Chassis plate of an indoor robot. Datum: centre of its underside, 88 mm above the floor; x across, y rearward, mm.

From below:
- castors, M5 on 46 squares at (±145,±172), trail 22
- pivot forks, M5 at x ±118.6/±161.4, y −99/−116
- spring brackets, M5 at (±131,114),(±149,114)
- battery tray, M5 (±89,±65)
- bumper: mounts M4 (±130,±222), keepers M5 (±65,±222), switches M3 near (0,±186),(±201,−115)

From above:
- posts, M6 (±108,−45),(±108,150)
- pillars, M5 (±89,±95)
- units, M4: (±80,132),(±80,202),(±42,−160),(80,−137),(80,−183),(−80,−138),(−80,−182)
- drop sensors looking down at (±103,222), M3 at x ±92/±114
- speaker, 36 across, facing down at (80,−160)

Passing through:
- battery 150×220, central, plug at x −60 in front
- tyres 165×46 at x ±185, arms 30 wide at x ±140
- motor leads (±105,0); hose 18 at (107,114)
- bumper switch leads, in grommets for 10 mm holes at (103,−128),(−103,128)

Cover walls lean inward 3°, inner faces about 233 out; M4 screws at y ±103, z 28.

Full robot: 530 N, 260 of it through the posts, centred at y 0; at worst on castors alone. 1,000 a year.

Nearly everything screws to this plate, so it is one laser-cut sheet of S235, 5 mm thick. That gives an M5 thread six turns in the plate itself, without nuts.

The wheel wells start at x = ±120, 5 mm inside the arms, and run 90 mm each way from the axle. The battery opening is 154 × 224 mm, 2 mm clear all round, with a notch for the plug. Smaller notches reach in to x = ±100 for the motor leads.

These cuts leave two rails 23 mm wide. On castors alone, with both pairs swung outward, 265 N acts 194 mm from centre. The front posts bring 200 N, 45 mm ahead of it. With the rest taken at mid-length, (265 × 194 − 200 × 45)/(2 × 23 × 5²/6) = 221 MPa, just under the 235 MPa yield, so this case needs a test.

Four tabs are bent up to lean 3° with the cover's walls and are tapped M4. The plate is powder coated against damp.

The model, in build123d:

```python
"""Base plate."""

import functools
import math
from build123d import *

form_draft = 3
cover_t = 3
skirt_z, skirt_h = 25, 50
skirt_gap = 2  # the skirt is the bumper, and floats under the base shell's rim
skirt_opening = (440, 410, 70)
shell_plan = (476, 476, 113)
skirt_top = skirt_z + skirt_h
shell_z = skirt_top + skirt_gap
sump_at = (107, 114)
pipe_d = 18
plate_plan, plate_z, plate_t = (444, 462, 97), 88, 5
well_x, well_half = 120, 90  # wheel well: inner edge, half length
lead_notch = (100, 32)  # for the motor lead: inner edge, width
tab_w, tab_h, tab_screw_z = 26, 36, 116
caster_holes = 46
battery_size, battery_play = (150, 220, 90), 4
battery_lead_x, battery_notch = -60, (22, 24)  # the battery drops out with its tray, and its plug through this notch
tray_screw_x = 89
driver_y = 167
converter_y = -160
speaker_at = (80, -160)
speaker_d = 36
fog_fuse_at = (-80, -160)
drop_x = 103
drop_way = 8
bumper_y, mount_x, keeper_x = 222, 130, 65  # the rows of mounts, keepers and drop sensors
micro_holes = [(-11.1, -5.15), (11.1, 5.15)]
micro_reach = 19
micro_spacer = (6, 10)
micro_side_y = -115
grommet_at, grommet_d = [(103, -128), (-103, 128)], 10
arm_x = 140
pivot_y = -102
spring_l = 174
fork_gap = 32.8
fork_cheek = 10
fork_screw_pitch = 17
stirrup_foot = 42
stirrup_pitch = 18
spring_y = pivot_y + spring_l
CLEAR = {3: 3.4, 4: 4.5, 5: 5.5, 6: 6.6}
ON = (Align.CENTER, Align.CENTER, Align.MIN)
UP = (0, 0, 1)
LEFT = (-1, 0, 0)
RIGHT = (1, 0, 0)


def tan(degrees):
    return math.tan(math.radians(degrees))


def four(x, y, at=(0, 0)):
    return [(at[0] + i * x, at[1] + j * y) for j in (-1, 1) for i in (-1, 1)]


mounts, keepers = four(mount_x, bumper_y), four(keeper_x, bumper_y)
micro_z = plate_z - micro_spacer[1]
micro_places = [*(Pos(0, s * (skirt_opening[1] / 2 - micro_reach), micro_z) * Rot(0, 0, 90 + s * 90) for s in (-1, 1)),
                *(Pos(s * (skirt_opening[0] / 2 - micro_reach), micro_side_y, micro_z) * Rot(0, 0, s * 90) for s in (-1, 1))]  # front, rear, left, right
micro_screws = [tuple((place * Pos(at)).position)[:2] for place in micro_places for at in micro_holes]
casters = four(145, 172)
caster_screws = [p for at in casters for p in four(caster_holes / 2, caster_holes / 2, at)]
tray_screws, pillars = four(tray_screw_x, 65), four(tray_screw_x, 95)
posts = [(s * 108, y) for y in (-45, 150) for s in (-1, 1)]
fork_holes = four((fork_gap + fork_cheek) / 2, fork_screw_pitch / 2, (0, -5.5))
fork_screws = [(s * arm_x + x, pivot_y + y) for s in (-1, 1) for x, y in fork_holes]
rods = [(s * arm_x, spring_y) for s in (-1, 1)]
stirrup_holes = [(s * stirrup_pitch / 2, stirrup_foot) for s in (-1, 1)]
stirrup_screws = [(at[0] + x, at[1] + y) for at in rods for x, y in stirrup_holes]
driver_holes = four(80, 35)
converter_holes, speaker_holes, fog_fuse_holes, sensor_holes = [(-42, 0), (42, 0)], [(0, -23), (0, 23)], [(0, -22), (0, 22)], [(-11, 0), (11, 0)]
drops = [(s * drop_x, bumper_y) for s in (-1, 1)]
driver_screws = [(x, driver_y + y) for x, y in driver_holes]
converter_screws = [(x, converter_y + y) for x, y in converter_holes]
speaker_screws = [(speaker_at[0] + x, speaker_at[1] + y) for x, y in speaker_holes]
fog_fuse_screws = [(fog_fuse_at[0] + x, fog_fuse_at[1] + y) for x, y in fog_fuse_holes]
unit_screws = driver_screws + converter_screws + speaker_screws + fog_fuse_screws
drop_screws = [(at[0] + x, at[1] + y) for at in drops for x, y in sensor_holes]


def wall(half, foot_z, lean, way, along, z, depth=0):
    """The plane of a leaning wall that stands half from the centre at foot_z and faces way; along is the x or y of its origin, depth moves it inward."""
    out = Vector(way)
    origin = out * (half - (z - foot_z) * tan(lean)) + Vector(abs(way[1]), abs(way[0]), 0) * along + Vector(0, 0, z)
    return Plane(origin, x_dir=Vector(UP).cross(out), z_dir=out + Vector(0, 0, tan(lean))).offset(-depth)


shell_wall = functools.partial(wall, shell_plan[0] / 2, shell_z, form_draft)
shell_screws = [shell_wall(way, s * (well_half + tab_w / 2), tab_screw_z) for way in (LEFT, RIGHT) for s in (-1, 1)]


def parallel(points, by):
    """The polyline that runs by to the left of points."""
    ways = [(Vector(b) - Vector(a)).normalized() for a, b in zip(points, points[1:])]
    normals = [Vector(-w.Y, w.X) for w in ways]
    out = []
    for k, p in enumerate(points):
        a, b = normals[max(k - 1, 0)], normals[min(k, len(normals) - 1)]
        q = Vector(p) + (a + b) * (by / (1 + a.dot(b)))
        out.append((q.X, q.Y))
    return out


def outline(plane, points):
    """A sketch through points (u, v), or (u, v, r) where the corner is rounded."""
    with BuildSketch(plane) as sketch:
        with BuildLine():
            Polyline(*[p[:2] for p in points], close=True)
        make_face()
        for u, v, r in (p for p in points if len(p) > 2):
            fillet(sketch.vertices().sort_by_distance((u, v, 0))[0], r)
    return sketch.sketch


def bent(plane, middle, t):
    """The section of sheet t thick that follows the polyline middle, with an inside radius of t."""
    def side(by):
        points = parallel(middle, by)
        turns = [(Vector(b) - Vector(a)).cross(Vector(c) - Vector(b)).Z for a, b, c in zip(middle, middle[1:], middle[2:])]
        return [points[0], *((*p, t if turn * by > 0 else 2 * t) for p, turn in zip(points[1:], turns)), points[-1]]
    return outline(plane, side(t / 2) + side(-t / 2)[::-1])


def peg(places, d, z0, z1, draft=0, mode=Mode.ADD):
    """Round bosses or holes, d across at z0, that narrow by draft toward z1."""
    d1 = d - 2 * abs(z1 - z0) * tan(draft)
    with Locations(*[(x, y, min(z0, z1)) for x, y in places]):
        if draft:
            Cone(*((d / 2, d1 / 2) if z1 > z0 else (d1 / 2, d / 2)), abs(z1 - z0), align=ON, mode=mode)
        else:
            Cylinder(d / 2, abs(z1 - z0), align=ON, mode=mode)


def bore(places, d, z0, z1, draft=0):
    peg(places, d, z0, z1, draft, Mode.SUBTRACT)


def pierce(plane, d, reach=12):
    with Locations(plane):
        Cylinder(d / 2, 2 * reach, mode=Mode.SUBTRACT)


def bent_tab(screw, depth, root, z, t, h, w):
    """A tab w wide, bent up from the plate whose underside is at z, that lies against the inside of the wall at screw."""
    middle = screw.offset(-depth - t / 2)
    out = Vector(screw.z_dir.X, screw.z_dir.Y, 0).normalized()
    lean = screw.z_dir.Z / screw.z_dir.dot(out)
    corner = middle.origin.dot(out) + (middle.origin.Z - z - t / 2) * lean
    beside = middle.origin - out * middle.origin.dot(out)
    plane = Plane((beside.X, beside.Y, 0), x_dir=out, z_dir=out.cross(Vector(UP)))
    extrude(bent(plane, [(root, t / 2), (corner, t / 2), (corner - h * lean, t / 2 + h)], t), amount=w / 2, both=True)


plate_taps = ((drop_screws + micro_screws, 3), (mounts + unit_screws, 4), (caster_screws + tray_screws + stirrup_screws + keepers, 5))

with BuildPart() as plate:
    with BuildSketch():
        RectangleRounded(*plate_plan)
        with GridLocations(2 * well_x + 200, 0, 2, 1):
            RectangleRounded(200, 2 * well_half, 6, mode=Mode.SUBTRACT)
        with GridLocations(2 * lead_notch[0] + 60, 0, 2, 1):
            RectangleRounded(60, lead_notch[1], 10, mode=Mode.SUBTRACT)
        RectangleRounded(battery_size[0] + battery_play, battery_size[1] + battery_play, 4, mode=Mode.SUBTRACT)
        with Locations((battery_lead_x, -battery_size[1] / 2)):
            RectangleRounded(battery_notch[0], 2 * battery_notch[1], 6, mode=Mode.SUBTRACT)
    extrude(amount=plate_t)
    for screw in shell_screws:
        bent_tab(screw, cover_t, plate_plan[0] / 2 - 5, plate_z, plate_t, tab_h, tab_w)
        pierce(Pos(0, 0, -plate_z) * screw.location, 4, 9)
    for places, d in (*plate_taps, (pillars + fork_screws, CLEAR[5]), (posts, CLEAR[6]), (drops, drop_way), (grommet_at, grommet_d),
                      ([speaker_at], speaker_d - 6), ([sump_at], pipe_d + 3)):
        bore(places, d, 0, plate_t)

result = plate.part
```
